Each thruster of a subsea vehicle stands off the frame on one short arm, welded between a flat frame wall and the back of a 114 × 96 mm mounting plate, 155 mm apart. The thruster's axis runs parallel to the wall, 225 mm from it, along the plate's longer side, and gives 3 kN either way. Four M10 screws with 20 mm washers go into the plate from the wall's side, at ±25 mm along that axis and ±36 mm across it, and a straight driver must reach them past the arm. It goes to 2,000 m depth; 32 arms are needed a year.

Thrust bends the arm along the thruster's axis, while the screws limit its width across it. That suits a flat box section: 100 mm along the axis and 40 mm across. The washers' inner edges lie 26 mm from the middle, so 6 mm stays between arm and washer. The weld to the plate takes most of that: its legs beside the screws must be 5 mm at most, which leaves the washers 1 mm, or they sit on the bead.

With an 8 mm wall, 3,000 N × 225 mm at the frame gives about 18 MPa, low enough for 6061 that has lost strength beside a weld. A closed section also resists twisting better than a flat plate of the same weight.

The arm is sawn square from stock extrusion to 155 mm, so there is no tooling and nothing to machine on its ends.

Welded shut, it would hold air against 200 bar. An 8 mm hole goes straight through both broad walls at mid length and lets it flood; it lies on the bending's neutral line, where it costs no strength.

CAD program (CadQuery, mm):

```python
"""Pylon."""

import cadquery as cq

FLAT_X = 55
REACH = 225
PYLON_W, PYLON_T, PYLON_WALL, PYLON_R = 100, 40, 8, 12
MOUNT_T = 15

PYLON_L = REACH - FLAT_X - MOUNT_T

bore = (
    cq.Workplane("XY")
    .rect(PYLON_W - 2 * PYLON_WALL, PYLON_T - 2 * PYLON_WALL)
    .extrude(PYLON_L)
    .edges("|Z")
    .fillet(PYLON_R - PYLON_WALL)
)

tube = (
    cq.Workplane("XY")
    .rect(PYLON_W, PYLON_T)
    .extrude(PYLON_L)
    .edges("|Z")
    .fillet(PYLON_R)
    .cut(bore)
)

# the pylons flood
tube = tube.faces(">Y").workplane(centerOption="CenterOfMass").hole(8)

result = tube
```
